On the turning head of a sack manipulator, a dust filter 280 mm across stands beside the column and needs a support under its base; with its pipework it weighs about 9 kg, plus the dust it gathers. Measured from the filter's axis, its base has four M8 threads on a 130 mm circle, at 45° to the head's axes, and the only thing to stand on is the top of a 40 mm square steel post, centred 203.8 mm back and 30 mm to one side, with a 6 mm upright rib running forward from the post beneath the support for 250 mm. The hall is dusty and dry, the bolts are tightened from below, and 60 are wanted a year.

Everything the filter needs lies in one plane, so a flat 6 mm plate of S235, laser-cut in one outline, does the job. A disc of 170 mm carries the four 9 mm holes and leaves 15.5 mm of steel outside each.

From the disc a tongue 52 mm wide runs back over the post. It overhangs the post by 6 mm on each side and 5 mm behind, which gives a fillet weld its ledge. The tongue is centred on the post, 30 mm off the filter's axis, so the rib meets it along its middle and still clears the bolt washers.

Alone, the tongue would see 88 N x 184 mm / 312 mm³ = 52 MPa at the post. That is strong enough, but it would sag by nearly a millimetre and shake as the arm moves. Welded to the rib it is stiff, so thicker plate would gain nothing.

The part in CadQuery (millimetres):

```python
"""Filter shelf."""

import cadquery as cq

CLEAR = {4: 4.5, 5: 5.5, 6: 6.6, 8: 9, 10: 11, 12: 13.5, 20: 22}
COLUMN_D = 152.4
COLUMN_R = COLUMN_D / 2
RAIL = 40
POST_X = -115
SHELF_T = 6
SHELF_D = 170
SHELF_PCD = 130
FILTER_AT = (-85, 300)

x, y = POST_X - FILTER_AT[0], COLUMN_R - FILTER_AT[1]

arm = (
    cq.Workplane("XY", origin=(x, y - 5, 0))
    .box(RAIL + 12, -y, SHELF_T, centered=(True, False, False))
    .edges("|Z")
    .fillet(5)
)

result = (
    cq.Workplane("XY")
    .circle(SHELF_D / 2)
    .extrude(SHELF_T)
    .union(arm)
    .faces(">Z")
    .workplane(origin=(0, 0, 0))
    .polarArray(SHELF_PCD / 2, 45, 360, 4)
    .hole(CLEAR[8])
)
```
